Air laden with solvent leaves a wafer coating cup through two ducts, 1.5 m³/min in all, and this part is the level run of each duct to the rear. It starts where its axis meets that of an upright riser, 55 mm outside and 51 mm inside, which ends only 35 mm higher at a socket; the floor plate lies 40 mm below that crossing. The module's rear panel has its outer face 241.5 mm behind the crossing, with a 58 mm hole, and the host's 55 mm duct needs at least 20 mm of pipe beyond it; the joint must hold liquid, and 400 are needed a year.

With 35 mm of height for the turn, a bend is out: its inside would have a radius of 35 − 27.5 = 7.5 mm, far too tight for a 55 mm tube. I saw pipe and riser at 45° and weld them into a square corner.

The pipe is stock 304 tube, 55 × 2 mm, which stands up to solvent and welds tight. The same section as the riser's makes the two oval cut faces match, with no step in the bore. Each duct carries 0.0125 m³/s through 2,043 mm², which is 6.1 m/s.

On its axis the pipe is 265 mm long, so 23.5 mm stands out behind the rear panel for the host's duct. The mitre makes the underside 292.5 mm long and the top 237.5 mm. The pipe passes the panel's hole with 1.5 mm all round and clears the floor plate by 12.5 mm.

The part in OpenSCAD (millimetres):

```openscad
// Exhaust pipe, drawn standing: the origin is where its axis meets the riser's,
// z runs to the rear, and +y, the short side, is the top once it is fitted.

$fn = 96;
eps = 0.01;

BASE_Y = [100, 680];
CUP_Y = 440;
EXHAUST_D = 55;
EXHAUST_WALL = 2;
STUB_END = BASE_Y[1] + 25;
EXHAUST_BORE = EXHAUST_D - 2 * EXHAUST_WALL;

length = STUB_END - CUP_Y;

module ring(inner, outer, span) {
    height = span[1] - span[0];
    translate([0, 0, span[0]])
        difference() {
            cylinder(d = outer, h = height);
            translate([0, 0, -eps])
                cylinder(d = inner, h = height + 2 * eps);
        }
}

// Everything below the 45 degree plane z = y.
module mitre(size) {
    rotate([90, 0, 90])
        linear_extrude(height = 2 * size, center = true)
            polygon([[-size, -size], [size, -size], [size, size]]);
}

difference() {
    ring(EXHAUST_BORE, EXHAUST_D, [-EXHAUST_D, length]);
    mitre(EXHAUST_D + eps);
}
```
